- Front of a laboratory bath's control head: holds the logic board and frames the controls. Mains wiring lies behind.
- Datum: u from the centreline, v up the front sheet from its lower bend, w outward; mm.
- Sheet: 3.4 holes at (±78, 19), (±78, 109). The cover round it is 176 wide; its top is at v = 119.
- Board: front face at w = 5; 3.2 holes at (18, 35), (50, 64), (-67, 82), (16, 100).
- On it: display 64 × 40 × 6.3 at (-28, 82), 56 × 30 visible; encoder at (32, 82), its body 12 wide, 13.2 tall and 6.5 high, its neck 7 across; key switches 9 high at u = 6, 30, 65, v = 48.5; lamps at (65, 86), (65, 77).
- Safety dial, 8 across: (-57, 48.5). Reset, 4.5: (-48.5, 48.5).
- Front film 165 × 99 × 0.4, centred at v = 64.5, its keys 16.5 square; clear pane 64 × 38 × 0.5 behind it.
- Flasks pass the lower edge: at most w = 14.4 there.
- 2,000 yearly.

Eight screw bosses, nine openings, two recesses and a pocket in one shell suit an injection mould, and 2,000 a year can carry its cost. Flame-retardant ABS is chosen because mains wiring lies behind.

The shell is 176 × 109 mm, flush with the cover's sides and top. It is 14 mm deep: the board's face at 5 mm plus 9 mm switches brings the key stems level with the front. That also stays inside the flask's limit. Walls are 2.5 mm with 1° of draft, and the display has 0.2 mm behind the front wall. The encoder's body would have none behind a plain wall: 5 + 6.5 mm brings it to 11.5 mm, just where the wall begins, so any excess height would bend the board. The back of the wall therefore has a pocket 13 mm wide, 14.2 mm tall and 0.3 mm deep, centred on the neck's opening; 1.8 mm of wall remains there under the film.

Four bosses reach the sheet and four stop at w = 5 to carry the board. All take 2.9 mm tapping screws from behind, so none shows.

The film lies flush in a 0.4 mm recess, and a deeper step round the screen takes the pane. Key openings are 19.5 mm square, so 1.5 mm of film round each key is free to flex. Dial and reset have 0.4 mm of clearance all round.

CAD program (build123d, mm):

```python
"""Bezel."""

from build123d import *

HEAD_W = 176
BEZEL_H, BEZEL_V, BEZEL_DEEP, BEZEL_WALL, BEZEL_R, DRAFT = 109, 64.5, 14, 2.5, 4, 1
OVERLAY_W, OVERLAY_H, OVERLAY_T = 165, 99, 0.4
SCREEN_AT = (-28, 82)
SCREEN = (56, 30)
PANE_T, PANE_LAP = 0.5, 4  # the clear pane is bonded under the overlay all round
KNOB_AT = (32, 82)
ENCODER_ROOM, ENCODER_GAP = (13, 14.2), 0.3  # a pocket in the wall's back, which the encoder's body would else touch
KEYS = [(u, 48.5) for u in (6, 30, 65)]
KEY_S = 16.5
KEY_R = 3.5
KEY_ROOM = 19.5
LAMPS, LAMP_D = [(65, 86), (65, 77)], 4  # heating and cooling; they shine through the film
DIAL_AT = (-57, 48.5)
DIAL_D = 8
RESET_AT = (-48.5, 48.5)
RESET_D = 4.5
BEZEL_BOSSES = [(u, v) for u in (-78, 78) for v in (19, 109)]
LOGIC_W, LOGIC_BOSSES = 5, [(18, 35), (50, 64), (-67, 82), (16, 100)]  # the board's face stands LOGIC_W before the chassis
CUT = Mode.SUBTRACT


def holes(places, d, depth):
    with Locations(*places):
        Cylinder(d / 2, 2 * depth, mode=CUT)


def turned(*outline):
    """The outline (radius, z), revolved about z."""
    with BuildPart() as part:
        with BuildSketch(Plane.XZ):
            Polygon(*outline, align=None)
        revolve(axis=Axis.Z)
    return part.part


def panel_openings(play):
    with BuildSketch() as openings:
        with Locations(SCREEN_AT):
            RectangleRounded(SCREEN[0] + play, SCREEN[1] + play, 2)
        for at, d in ((KNOB_AT, 7.5), (DIAL_AT, DIAL_D), (RESET_AT, RESET_D)):
            with Locations(at):
                Circle((d + play) / 2)
    return openings.sketch


skin = BEZEL_DEEP - BEZEL_WALL
with BuildPart() as bezel:
    for inset, mode in ((0, Mode.ADD), (BEZEL_WALL, CUT)):
        with BuildPart(mode=mode) as body:
            with BuildSketch():
                with Locations((0, BEZEL_V)):
                    RectangleRounded(HEAD_W - 2 * inset, BEZEL_H - 2 * inset, BEZEL_R - inset)
            extrude(amount=BEZEL_DEEP - inset, taper=DRAFT)
            fillet(body.edges().group_by(Axis.Z)[-1], BEZEL_R - 0.5 - inset)
    with BuildSketch(Plane.XY.offset(BEZEL_DEEP)):
        with Locations((0, BEZEL_V)):
            RectangleRounded(OVERLAY_W + 0.5, OVERLAY_H + 0.5, 1.2)
    extrude(amount=-OVERLAY_T, mode=CUT)
    for places, z in ((BEZEL_BOSSES, 0), (LOGIC_BOSSES, LOGIC_W)):
        with Locations(*places):
            add(turned((1.2, z), (2.9, z), (3.1, skin), (1.1, skin)))
        holes([(u, v, skin) for u, v in places], 2.2, 1)
    with BuildSketch(Plane.XY.offset(skin)):
        add(panel_openings(0.8))
        with Locations(*KEYS):
            RectangleRounded(KEY_ROOM, KEY_ROOM, KEY_R + (KEY_ROOM - KEY_S) / 2)
        with Locations(*LAMPS):
            Circle(LAMP_D / 2)
    extrude(amount=BEZEL_WALL, mode=CUT)
    with BuildSketch(Plane.XY.offset(BEZEL_DEEP)):
        with Locations(SCREEN_AT):
            RectangleRounded(SCREEN[0] + 2 * PANE_LAP + 0.5, SCREEN[1] + 2 * PANE_LAP + 0.5, 2.2)
    extrude(amount=-OVERLAY_T - PANE_T, mode=CUT)
    with Locations((*KNOB_AT, skin)):
        Box(*ENCODER_ROOM, 2 * ENCODER_GAP, mode=CUT)

result = bezel.part
```
